An electrician works this transfer switch through the front cover of its drive. Places are x/z in mm from the left edge and lower ears; D is depth from the mounting plate.

- Rear housing: rim D 74, 0/28 to 187/328; tapping screws at x 7.1, 82.6, 140.2, z 34 and 322; post 7.1/198.5, D 110.
- Frame: M5 thread 176.5/203.5, D 161; upper ear x 150.1 to 175.5, from z 308.5 up, D 0 to 71.
- Poles: rods, wires cross right, z 89 to 246; their cover's edge reaches in to x 184.3, z 52 to 266, D 155 to 158.
- Slider: on D 174, 10 mm steps to 20; 6 mm bosses from 120/100, 120/134. Hasp pins from 138.6/79.2, 138.6/154.6: 3.6 mm necks, 5.2 mm feet, released only at 20. Detent ball from 128/117. A keeper behind the nose runs between z 74.5 and 159.3.
- Mode switch: on D 165, 2.2 mm tapping screws at 104/112.25, 104/121.75.
- Handle: 8 mm bar, x 156.4, z 81 to 152, only at 10.
- Flag: 121/167.3, D 167.
- Lamp guide: 72/167, 5.8×24.2.
- Test knob: 36.2/51.2, diameter 17.4.
- Plugs: 14.3/250, 14.3/282, behind a door hinged at x 91.3, D 164.5.
- Spare module: 46/108, 84×44.5.
- Front panel: 0.5 mm thick, 3.9/149.9 to 88.5/183.7.

IP40; -25 to 70 °C; 3,000 a year.

So many controls meet here that one moulding should hold all their openings in place. I choose PC-ABS V0 with 2.5 mm walls. The shell's front lies at D 167, and a nose rises to D 174 under the slider.

The slider's interlock is cut into that nose. Slots 6.6 mm wide stop its bosses after 20 mm, and three dimples 10 mm apart take a detent ball. The hasp pins run in 4 mm slots, too narrow for their 5.2 mm feet. Only at the last step does each slot open to 5.7 mm, so the hasp can't be drawn earlier.

The handle slot is 9 mm wide for the 8 mm bar. The slider covers it at both end positions. In the middle it is open, and IP40 is not met there; the instructions must say that the slider stays there only for work by hand. The boss slots start from x 118.5. From x 120 their ends would show 1.15 mm wide in the slider's opening at Auto, and IP40 would be missed there too; from 118.5 the slider covers them by 0.35 mm. I ask the slider's designer to move its bosses, and the keeper's holes for them, 1.5 mm to the left to suit. This must be done before the cover is made: with bosses from x 120, the slider would stop after 18.6 mm, and the hasp couldn't be drawn.

IP40 also asks for walls at the top. On both sides of the notch for the frame's ear, a plain ledge would lie 5.5 mm clear of the rear housing's rim, and a wire could get in from above. So the ledge has a 2.5 mm wall back to D 74 on each side, at x 147.3 to 149.8 and 175.5 to 178.

The rear housing goes on from behind, so its openings for the frame's plate run out at its rim. In the notch's right corner and at the bottom, 3 mm would stay open between the plate's front edge at D 71 and the cover. Two tongues on the cover reach back to D 71.5 there and leave 0.5 mm. At the plate's bend in that corner, the rear housing itself leaves 3 mm open in front of the bend, above the tongue, and up to 2.4 mm beside it. IP40 is missed until that is closed. I ask its designer to bring the notch's right wall down to z 308.6 at the rim, with 1° of draft, which leaves less than 1 mm.

The plugs lie in a bay sunk to D 112.5, with a recess round it for the door. The test knob has 0.3 mm of play all round. The M5 screw's head is sunk, and a steel sleeve takes its preload. The right wall is open toward the poles.

CAD program (build123d, mm):

```python
"""Mechanism cover, in its place in the switch: x and z as given, y = -D."""

import math
from build123d import *

DRAFT = 0.6  # degrees, on all mouldings
CORE_DRAFT, SHUT_OFF = 1, 3  # degrees, inside deep walls and at the edges of windows in them
WALL, RIB_T, RIB_H, LIP_T, LIP_H = 2.5, 1.3, 4.5, 1.2, 1.5  # housings
EDGE_R = 0.5
CORNER_R, ROOT_R = 1.5, 0.7  # inside the housings
GATE_PAD, GATE_DRILL = (14, 1.2), (6, 0.1)  # at a sprue: diameter, depth
PLAY = 0.2
SCREW_CLEAR = 3.2
SCREW_SLEEVE, HEAD_POCKET = (8, 6), 11  # where an M5 screw clamps a moulding: the sleeve's outside and bore, the room for the head
MECH_W, MECH_SEAM, MECH_FRONT = 187, 74, 167
BASE_Z, BODY_Z = (28, 328), (38, 308.5)
LEDGE_D, FIN_D = 82, 101.5
NOTCH_X, NOTCH_Z = (149.8, 175.5), 308
PLATE_TONGUES = [((168, 178), (306.1, 307.9)), ((172.5, 175.5), (28.5, 30.5))]  # x, z; they close the rear housing in front of the frame's plate
TOP_SCREWS = [(7.1, 322), (82.6, 322), (140.2, 322)]
TOP_RECESS_W, TOP_SEAT_D = (9.5, 6.5, 6.5), 77.5
LOW_SCREWS = [(x, 34) for x, _ in TOP_SCREWS]
COVER_RIBS_X, COVER_RIBS_Z, COVER_GATE = (65, 132, 158), (228, 267), (55, 167)
COVER_WINDOW_Z = (47, 271)
NOSE_X, NOSE_Z, NOSE_D, NOSE_R = (1.1, 185.9), (71, 187), 174, 12
FACE_SCREW, FACE_SEAT_D = (176.5, 203.5), 163.5
PANEL_X, PANEL_Z, PANEL_R, FILM_T = (3.6, 88.8), (149.6, 184), 9, 0.5
LIGHT = (72, 167)
LIGHT_W = 6
LIGHT_H = 24.4
POCKET_Z, POCKET_FLOOR_Z, POCKET_D = (75.5, 147), (79, 141), 163
MODULE_X = (4.2, 88)
MODULE_Z = (86, 130.5)
MODULE_R = 8
MODULE_RIM = 2.5
MODULE_SCREW_PITCH = 28
WINDOW, WINDOW_DIA, WINDOW_D = (121, 167.3), 9, 167.7
INDEX, INDEX_R, ENGRAVED = (130.5, 165.8), 3.2, 0.4  # the triangle that the slider is read by
KNOB, KNOB_DIA, KNOB_TURN = (36.2, 51.2), 17.4, 90
KNOB_COLLAR, KNOB_LUG_W, KNOB_PEG, KNOB_PEG_R = 19.2, 6, 5, 13
BAY_W, BAY_Z, BAY_FLOOR_D, BAY_SCREW = 33.5, (187.7, 305.3), 112.5, (7.1, 198.5)
DOOR_SEAT_W = 94.4
DOOR_SEAT_D = 161.5
DOOR_HINGE = (91.3, 164.5)
DOOR_LUG_Z = (300.5, 304.5)
DOOR_BEVEL = (2, 3)  # width and depth, at the edge on which the open door rests
DOOR_PIN = 2
DOOR_PIN_L = 12
DOOR_PIVOT_H = 4.5
DOOR_FLANGE_W = 5.5
LATCH_D = (114.5, 118.5)
PLUG_X, PLUG_PITCH, PLUG_Z = 14.3, 5.08, {3: 281.6, 4: 250.1}
HEADER_W = 8.6
SLIDER_STEP = 10
SLOT_X = (141.8, 151)
GUIDE_BOSSES, GUIDE_DIA = [(118.5, 100), (118.5, 134)], 6  # so far left that the slider covers their slots at Auto
LOCK_PINS, LOCK_NECK, LOCK_FOOT = [(138.6, 79.2), (138.6, 154.6)], 3.6, 5.2
KEEPER_D = (168.3, 171.3)
RUNNER_X = (93, 153)
RUNNER_Z = (74.5, 159.3)
RUNNER_T = 2.3
DETENT = (128, 117)
MODE_SWITCH = (104, 117)
MODE_SWITCH_D = 165
CASE_D = (1, 155)
FACE_T = 3
POLE_FRONT = CASE_D[1] + FACE_T
BLOCK_D = (135, 161)
HANDLE_BAR = (8, 12)
HANDLE_X = sum(SLOT_X) / 2 + SLIDER_STEP
SUB_HOLES = [(-4.75, 0), (4.75, 0)]
FRONT = Plane.XZ
RIGHT = (1, 0, 0)
FORE = (0, -1, 0)
BACK = (0, 1, 0)
ADD, CUT = Mode.ADD, Mode.SUBTRACT


def polar(r, angle, about=(0, 0)):
    return about[0] + r * math.cos(math.radians(angle)), about[1] + r * math.sin(math.radians(angle))


def span(middle, width):
    return middle - width / 2, middle + width / 2


def inset(ends, by):
    return ends[0] + by, ends[1] - by


def rect(u, v, r=0):
    """A rectangle between the ends u and v, with corners of radius r."""
    with BuildSketch() as sketch:
        with Locations((sum(u) / 2, sum(v) / 2)):
            Rectangle(abs(u[1] - u[0]), abs(v[1] - v[0]))
        if r:
            fillet(sketch.vertices(), r)
    return sketch.sketch


def discs(dia, *centres):
    with BuildSketch() as sketch:
        with Locations(*(centres or [(0, 0)])):
            Circle(dia / 2)
    return sketch.sketch


def outline(*corners):
    """A polygon; a third number rounds its corner."""
    area = sum(a[0] * b[1] - a[1] * b[0] for a, b in zip(corners, corners[1:] + corners[:1]))
    with BuildSketch() as sketch:
        Polygon(*[c[:2] for c in (corners if area > 0 else corners[::-1])], align=None)
        for u, v, r in (c for c in corners if len(c) == 3):
            fillet(sketch.vertices().sort_by_distance((u, v, 0))[0], r)
    return sketch.sketch


def slot(a, b, width):
    with BuildSketch() as sketch:
        SlotCenterPoint(((a[0] + b[0]) / 2, (a[1] + b[1]) / 2), b, width)
    return sketch.sketch


def prism(plane, sketch, start, end, mode, draft):
    """Extrudes a sketch, or a list of them, between two offsets of the plane. With draft it narrows toward the end."""
    first, way, solids = plane.offset(start), plane.z_dir * (end - start), []
    for face in (f for one in (sketch if isinstance(sketch, list) else [sketch]) for f in one.faces()):
        solid = Solid.extrude(first * face, way)
        sides = [f for f in solid.faces() if abs(f.normal_at().dot(plane.z_dir)) < 0.5]
        solids.append(solid.draft(sides, Plane(first.origin, z_dir=way), draft) if draft else solid)
    add(solids, mode=mode)


def along_d(sketch, start, end, mode=ADD, draft=0):
    prism(FRONT, sketch, start, end, mode, draft)


def along_z(sketch, start, end, mode=ADD, draft=0):
    prism(Plane.XY, sketch, start, end, mode, draft)


def round_off(part, seam):
    """Rounds every edge of a housing but those at its seam."""
    fillet(part.edges().filter_by(lambda edge: abs(edge.center().Y + seam) > 0.1), EDGE_R)


def hollow(sketch, start, end, ribs=()):
    """Cores a housing out along D, round the ribs on its floor, and rounds the corners."""
    with BuildPart() as room:
        along_d(sketch, start, end, draft=CORE_DRAFT)
        fillet(room.edges().filter_by(lambda edge: abs((edge % 0).Y) > 0.9), CORNER_R)
        if ribs:
            along_d(ribs, end, end + math.copysign(RIB_H, start - end), CUT, DRAFT)
        fillet(room.edges().group_by(Axis.Y)[-1 if end < start else 0], ROOT_R)
    add(room.part, mode=CUT)


def ribs_up(places, z):
    return [rect(span(x, RIB_T), z) for x in places]


def ribs_across(places, x):
    return [rect(x, span(z, RIB_T)) for z in places]


def turned(*corners, mode=ADD):
    """Revolves the corners (r, z) about z."""
    revolve((Plane.XZ * outline(*corners)).faces(), Axis.Z, mode=mode)


def drilling(dia, deep):
    """What a drill takes away, from z = 0 down to its point."""
    with BuildPart() as room:
        turned((0, 0), (dia / 2, 0), (dia / 2, -deep), (0, -deep - 0.3 * dia))
    return room.part


def point(x, d, z):
    return x, -d, z


def aim(at, way):
    """The place at a point whose z points that way."""
    return Plane(at, x_dir=BACK if way[0] else RIGHT, z_dir=way).location


def on_front(spot, d, way=FORE):
    return aim(point(spot[0], d, spot[1]), way)


MODE_SCREWS = [(MODE_SWITCH[0], MODE_SWITCH[1] + u) for u, _ in SUB_HOLES]
MODULE_SCREWS = [(x, sum(MODULE_Z) / 2) for x in span(sum(MODULE_X) / 2, MODULE_SCREW_PITCH)]


def gate_pad(spot, outside, inside, drilled):
    """Thickens the wall behind a sprue, whose stub is drilled off below the face."""
    along_d(discs(GATE_PAD[0], spot), inside, inside + math.copysign(GATE_PAD[1], inside - outside), draft=60)
    if drilled:
        add(on_front(spot, outside, FORE if outside > inside else BACK) * drilling(*GATE_DRILL), mode=CUT)


def pole_window(x, z, seam, sill):
    """The opening in a housing's wall toward the poles."""
    with BuildPart() as room:
        along_d(rect(span(x, 20), z), seam, sill, draft=SHUT_OFF)
    return room.part


def seam_lip(rim, x, z, play=0):
    """The lip on a base's rim, as far as it lies within x and z; with play, its rebate in the cover."""
    return (rim(WALL - LIP_T - play) - rim(WALL + 3 * play)) & rect(inset(x, -3 * play), inset(z, -3 * play))


def base_rim(by=0):
    (x0, x1), (z0, z1), (n0, n1) = inset((0, MECH_W), by), inset(BASE_Z, by), inset(NOTCH_X, -by)
    return outline((x0, z0), (x1, z0), (x1, z1), (n1, z1), (n1, NOTCH_Z - by), (n0, NOTCH_Z - by), (n0, z1), (x0, z1))


def mechanism_lip(play=0):
    return seam_lip(base_rim, (0, NOTCH_X[0] - 2 * WALL), (BODY_Z[0] + 2 * WALL, BASE_Z[1]), play)


def light_shape(grow=0):
    return slot(*[(LIGHT[0], z) for z in span(LIGHT[1], LIGHT_H - LIGHT_W)], LIGHT_W + grow)


def window_hood(grow=0):
    """From the window back to the flag's drum."""
    return slot(*[(x, WINDOW[1]) for x in span(WINDOW[0], 2.5)], WINDOW_DIA + 2 + 2 * grow)


def module_rim(by=0):
    return rect(inset(MODULE_X, by), inset(MODULE_Z, by), MODULE_R - by)


def screw_recesses(grow=0):
    return [slot((x, z - 0.5), (x, z + 10), w + grow) for (x, z), w in zip(TOP_SCREWS, TOP_RECESS_W)]


def door_seat():
    """The recess that the bay door lies in, round the hinge lug."""
    bevel_w, bevel_deep = DOOR_BEVEL
    with BuildPart() as room:
        along_d(rect((-2, DOOR_SEAT_W + 4), (BAY_Z[0], BODY_Z[1] + 1)) - rect((DOOR_HINGE[0] - 3.5, MECH_W), DOOR_LUG_Z), MECH_FRONT, DOOR_SEAT_D, draft=DRAFT)
        along_z(outline((-3, -MECH_FRONT), (DOOR_SEAT_W + bevel_w, -MECH_FRONT), (DOOR_SEAT_W, bevel_deep - MECH_FRONT), (DOOR_SEAT_W - PLAY, -DOOR_SEAT_D, ROOT_R),
                        (-3, -DOOR_SEAT_D)), *BASE_Z, Mode.INTERSECT)
    return room.part


drilled = True

body_x, inner_d, nose_inner_d = (0, MECH_W), MECH_FRONT - WALL, NOSE_D - WALL
travel = 2 * SLIDER_STEP
with BuildPart() as cover:
    # shell, with the ledge above and the flange and side fins below
    along_d(rect(body_x, BODY_Z), MECH_SEAM, MECH_FRONT, draft=DRAFT)
    along_d(rect(body_x, (BODY_Z[1] - 2, BASE_Z[1])), MECH_SEAM, LEDGE_D, draft=DRAFT)
    along_d(rect(body_x, (BASE_Z[0], BODY_Z[0] + 2)), MECH_SEAM, FIN_D, draft=DRAFT)
    fin_rise = (FIN_D - MECH_SEAM) * math.tan(math.radians(DRAFT))
    along_d(rect(inset(body_x, WALL), (BASE_Z[0] - 2, BODY_Z[0] + fin_rise)), FIN_D, MECH_SEAM + WALL, CUT, DRAFT)
    round_off(cover, MECH_SEAM)
    along_d(rect(NOSE_X, NOSE_Z, NOSE_R), MECH_FRONT - 2 * EDGE_R, NOSE_D, draft=DRAFT)
    fillet(cover.edges().group_by(Axis.Y)[0], 1.2)
    hollow(rect(inset(body_x, WALL), inset(BODY_Z, WALL)), MECH_SEAM, inner_d,
           [*ribs_up(COVER_RIBS_X, (BODY_Z[0], NOSE_Z[0])), *ribs_up(COVER_RIBS_X[1:], (NOSE_Z[1], BODY_Z[1])), *ribs_across(COVER_RIBS_Z, (DOOR_SEAT_W, MECH_W))])
    along_d(rect(inset(NOSE_X, WALL + 1.4), inset(NOSE_Z, WALL), NOSE_R - 2 * WALL), inner_d, nose_inner_d, CUT, DRAFT)
    add(pole_window(MECH_W, COVER_WINDOW_Z, MECH_SEAM, POLE_FRONT + 0.1), mode=CUT)
    along_d(mechanism_lip(PLAY / 2), MECH_SEAM, MECH_SEAM + LIP_H + PLAY, CUT, CORE_DRAFT)
    # ledge: cored from behind, notched for the ear between two walls, recessed for three screws
    along_d(rect(inset(body_x, WALL), (BODY_Z[1], BASE_Z[1] - WALL)) - [*screw_recesses(2 * WALL), rect(inset(NOTCH_X, -WALL), (NOTCH_Z, BASE_Z[1]))],
            MECH_SEAM, LEDGE_D - WALL, CUT, DRAFT)
    along_d(rect(NOTCH_X, (NOTCH_Z, BASE_Z[1] + 1)), MECH_SEAM, LEDGE_D - WALL, CUT, DRAFT)
    along_d(rect(inset(NOTCH_X, 0.3), span(BASE_Z[1], 5)), LEDGE_D + 1, LEDGE_D - WALL - 1, CUT)
    along_d([rect(x, z) for x, z in PLATE_TONGUES], MECH_SEAM, MECH_SEAM - WALL, draft=DRAFT)
    along_d(screw_recesses(), LEDGE_D, TOP_SEAT_D, CUT, DRAFT)
    along_d(discs(SCREW_CLEAR, *TOP_SCREWS, *LOW_SCREWS), MECH_SEAM, LEDGE_D, CUT)
    # control bay, door seat, hinge lugs and latch notch
    along_d(rect((1.5, DOOR_SEAT_W + WALL + 0.3), (BAY_Z[0] - WALL, BODY_Z[1] - 1.5)), inner_d + 1, DOOR_SEAT_D - WALL, draft=DRAFT)
    along_d(rect((1.5, BAY_W + WALL), (BAY_Z[0] - 2.2, BODY_Z[1] - 1.5)), DOOR_SEAT_D, BAY_FLOOR_D - WALL, draft=CORE_DRAFT)
    along_d(rect(span(DOOR_HINGE[0], 4.4), (BAY_Z[0] - 9.5, BAY_Z[0] - 2)), nose_inner_d + 1, DOOR_SEAT_D, draft=DRAFT)
    add(door_seat(), mode=CUT)
    along_d(outline((-2, BAY_Z[0]), (BAY_W, BAY_Z[0]), (BAY_W, BAY_Z[1]), (DOOR_FLANGE_W + 0.8, BAY_Z[1]),
                    (DOOR_FLANGE_W + 0.8, BODY_Z[1] + 1), (-2, BODY_Z[1] + 1)), MECH_FRONT, BAY_FLOOR_D, CUT, DRAFT)
    along_d(rect((DOOR_FLANGE_W, DOOR_FLANGE_W + 2), (BAY_Z[1] - 1, BODY_Z[1] + 1)), BAY_FLOOR_D, LATCH_D[1] + 0.1, CUT)
    along_d([rect(span(PLUG_X, HEADER_W + 0.8), span(z, (n + 2) * PLUG_PITCH + 0.8)) for n, z in PLUG_Z.items()], BAY_FLOOR_D, BAY_FLOOR_D - WALL, CUT)
    if drilled:
        add([Pos(point(*DOOR_HINGE, z)) * drilling(DOOR_PIN, DOOR_PIN_L) for z in (BAY_Z[0] + DOOR_PIVOT_H, BODY_Z[1])], mode=CUT)
    along_d(discs(SCREW_CLEAR, BAY_SCREW), BAY_FLOOR_D, BAY_FLOOR_D - WALL, CUT)
    # module pocket with its sloping walls, and the rim that takes the blank module
    loft([(FRONT.offset(d) * rect((2, PANEL_X[1] + side), inset(z, -WALL), PANEL_R)).face()
          for d, z, side in ((NOSE_D - 1.5, inset(POCKET_Z, 0.5), WALL), (POCKET_D - WALL, inset(POCKET_FLOOR_Z, 1), WALL - 0.4))], ruled=True)
    loft([(FRONT.offset(d) * rect(x, z, PANEL_R)).face()
          for d, x, z in ((NOSE_D, PANEL_X, POCKET_Z), (POCKET_D, inset(PANEL_X, 0.3), POCKET_FLOOR_Z))], ruled=True, mode=CUT)
    along_d(module_rim(2 + PLAY) - module_rim(2 + PLAY + RIB_T), POCKET_D, POCKET_D + MODULE_RIM)
    along_d(discs(SCREW_CLEAR, *MODULE_SCREWS), POCKET_D, POCKET_D - WALL, CUT)
    # panel seat, light window, flag window, the slider's index
    along_d(rect(PANEL_X, PANEL_Z, PANEL_R), NOSE_D, NOSE_D - FILM_T, CUT)
    gate_pad(COVER_GATE, NOSE_D - FILM_T, nose_inner_d, drilled)
    along_d(light_shape(), NOSE_D, nose_inner_d, CUT)
    along_d(window_hood(1.5), nose_inner_d, WINDOW_D, draft=DRAFT)
    along_d(window_hood(), WINDOW_D, nose_inner_d, CUT, DRAFT)
    along_d(discs(WINDOW_DIA, WINDOW), NOSE_D, nose_inner_d, CUT)
    along_d(outline(*[(*polar(INDEX_R, angle, INDEX), EDGE_R) for angle in (30, 150, 270)]), NOSE_D, NOSE_D - ENGRAVED, CUT)
    # behind the slider: handle slot, stop slots, keyholes, guide rails, detent dimples, mode switch bosses
    along_d([rect(span(HANDLE_X, HANDLE_BAR[0] + 1), [z for _, z in LOCK_PINS]),
             *[slot((x + PLAY, z), (x + travel - PLAY, z), GUIDE_DIA + 3 * PLAY) for x, z in GUIDE_BOSSES],
             *[slot((x, z), (x + travel, z), LOCK_NECK + 0.4) + discs(LOCK_FOOT + 0.5, (x + travel, z)) for x, z in LOCK_PINS]], NOSE_D, nose_inner_d, CUT)
    along_d([rect((RUNNER_X[0], RUNNER_X[1] + travel), (z + s * 0.15, z + s * 2)) for z, s in zip(RUNNER_Z, (-1, 1))], nose_inner_d, KEEPER_D[1] - RUNNER_T, draft=DRAFT)
    with Locations(*[on_front((DETENT[0] + k * SLIDER_STEP, DETENT[1]), nose_inner_d) for k in range(3)]):
        Cone(1.62, 0.23, 0.8, align=(Align.CENTER, Align.CENTER, Align.MIN), mode=CUT)
    along_d(discs(5, *MODE_SCREWS), nose_inner_d, MODE_SWITCH_D, draft=DRAFT)
    along_d(discs(1.7, *MODE_SCREWS), MODE_SWITCH_D, nose_inner_d + 0.8, CUT)
    # face screw; test knob, with its stop pegs behind
    along_d(discs(15, FACE_SCREW), inner_d + 1, BLOCK_D[1], draft=DRAFT)
    along_d(discs(HEAD_POCKET, FACE_SCREW), MECH_FRONT, FACE_SEAT_D, CUT, DRAFT)
    along_d(discs(SCREW_SLEEVE[0] + PLAY / 2, FACE_SCREW), FACE_SEAT_D, BLOCK_D[1], CUT)
    along_d(discs(KNOB_DIA + 3 * PLAY, KNOB), MECH_FRONT, inner_d, CUT)
    along_d(discs(KNOB_COLLAR + 2 * PLAY, KNOB), inner_d, inner_d + 2, CUT, 30)  # finds the knob as the cover goes on
    along_d(discs(KNOB_COLLAR + 2 * PLAY, KNOB), inner_d, MECH_SEAM, CUT, -DRAFT)
    peg = KNOB_TURN / 2 + math.degrees(math.asin((KNOB_LUG_W + KNOB_PEG + PLAY / 2) / (2 * KNOB_PEG_R)))
    pegs = [polar(KNOB_PEG_R, 90 + s * peg, KNOB) for s in (-1, 1)]
    along_d(discs(KNOB_PEG, *pegs) - discs(2, *pegs), inner_d, inner_d - 2.5)

result = cover.part
```
